A 6 mm sensor cable leaves a survey boat through a gap between two rollers. One block at each end carries both rollers. Datum: the level of the roller axes, midway between them, in the block's inner face.

- Rollers: axes 47 mm apart, fore and aft. Each turns on an 8 mm steel pin, 30 mm long, that stands 18 mm out of the block.
- Deck underside: 9 mm up. M5 screws come down through it 17 mm outboard, 10 mm fore and aft.
- Light barriers with M8 x 1 bodies, 45 mm long, look across 28 mm down and 20 mm fore and aft. Their lenses sit 5 mm back.
- Frame tubes lie 46 mm fore and aft; the water is about 80 mm down.
- The cable pulls up to 245 N, sometimes sideways over the block. It must not bend tighter than 18 mm.
- Make 20 a year, one pattern for both ends.

The cable will rub on this block, so it is acetal: slippery, tough and untroubled by water. At 20 a year it is milled from stock.

The block is 66 mm along the boat, 30 mm outboard and 50 mm high, and hangs from the deck with its foot 41 mm below the axes. That leaves 13 mm to each frame tube. The lower inner edge is a horn of 20 mm radius, which keeps a sideways cable above its 18 mm limit. The two upright inner edges are rounded to 20 mm too, from 15 mm below the axes down to the foot: a cable that leads more than about 45 degrees fore or aft, and a little sideways, slides along its roller and would bend round a square edge far tighter than 18 mm. Higher up they stay square, which leaves the roller pins their full grip; a cable under a roller passes there at least 17 mm below the axes. The foot's two end edges have the same radius, so each corner is a ball without a ridge.

Two bores of 7.97 mm, 12 mm deep, grip the roller pins by a press fit and leave 18 mm standing out. Two M5 threads, 16 mm deep, take the deck screws. Long threads suit plastic: a sideways cable levers at the two with about 380 N, or 1 MPa.

The light barriers screw right through in M8 x 1 threads, so their depth can be set. The rounded corners cut up to 5.6 mm into the mouths of these bores, so the light barriers' designer is asked to set the lenses 7 mm back instead of 5. Everything is symmetrical fore and aft, so the same block turned round fits the other end.

The model, in OpenSCAD:

```openscad
// Fairlead block.

$fn = 96;
eps = 0.01;

FRAME_Z = 260;
TUBE_D = 20;
TAP_DRILL = 4.2;  // M5
TAP_ROOM = 3;
ROLLER_Z = 261;
ROLLER_D = 40;
ROLLER_GAP = 7;  // the tether rolls between two of them
ROLLER_X = (ROLLER_D + ROLLER_GAP) / 2;
DOWEL_SEAT = 7.97;
DOWEL_IN = 12;
FAIRLEAD_BLOCK = [66, 30, 50];
HORN_R = 20;  // the horn takes a tether that leads sideways
HORN_TOP = -15;  // from the rollers' axes; below it the upright inner edges are rounded too, for a tether that also leads fore or aft
FAIRLEAD_SCREW = [10, 17];
FAIRLEAD_THREAD = 16;
BEAM_X = 20;  // a light beam runs under each roller from block to block
BEAM_Z = 233;
SENSOR_THREAD = 8;
SIDES = [-1, 1];

BLOCK_TOP = FRAME_Z + TUBE_D / 2 - ROLLER_Z;
BLOCK_FOOT = BLOCK_TOP - FAIRLEAD_BLOCK[2];

length = FAIRLEAD_BLOCK[0];
width = FAIRLEAD_BLOCK[1];

// A blind tapped hole down from z = 0, with the drill's room beyond the thread.
module tapped(d, depth) {
    core = TAP_DRILL / 2;
    bottom = -depth - TAP_ROOM;
    rotate_extrude()
        polygon([[0, eps], [d / 2, eps], [d / 2, -depth], [core, -depth],
                 [core, bottom], [0, bottom - 0.6 * core]]);
}

// A blind hole down from z = 0, with a lead-in and the drill's point.
module drilled(d, depth) {
    rotate_extrude()
        polygon([[0, eps], [d / 2 + 0.5, eps], [d / 2 + 0.5, 0], [d / 2, -0.5],
                 [d / 2, -depth], [0, -depth - 0.3 * d]]);
}

// The lower part: all edges that meet at the foot's two inner corners are rounded, so that each corner becomes a ball
module horn() {
    y = BLOCK_FOOT + HORN_R;
    z = length / 2 - HORN_R;
    intersection() {
        hull() {
            for (s = SIDES)
                translate([HORN_R, y, s * z]) {
                    sphere(HORN_R);
                    rotate([0, 90, 0]) cylinder(r = HORN_R, h = width);
                    rotate([-90, 0, 0]) cylinder(r = HORN_R, h = HORN_R);
                }
            translate([HORN_R, y, -z])
                cylinder(r = HORN_R, h = 2 * z);
            translate([HORN_R, y, -length / 2])
                cube([width, HORN_R, length]);
        }
        translate([-1, BLOCK_FOOT - 1, -length / 2 - 1])
            cube([width + 1, HORN_TOP - BLOCK_FOOT + 1 + eps, length + 2]);
    }
}

// X points outboard from its inner face, and Y up from the rollers' axes
difference() {
    union() {
        horn();
        translate([0, HORN_TOP, -length / 2])
            cube([width, BLOCK_TOP - HORN_TOP, length]);
    }
    for (s = SIDES) {
        translate([0, 0, s * ROLLER_X])
            rotate([0, -90, 0])
                drilled(DOWEL_SEAT, DOWEL_IN);
        translate([FAIRLEAD_SCREW[1], BLOCK_TOP, s * FAIRLEAD_SCREW[0]])
            rotate([-90, 0, 0])
                tapped(5, FAIRLEAD_THREAD);
        translate([-eps, BEAM_Z - ROLLER_Z, s * BEAM_X])
            rotate([0, 90, 0])
                cylinder(d = SENSOR_THREAD, h = width + 2 * eps);
    }
}
```
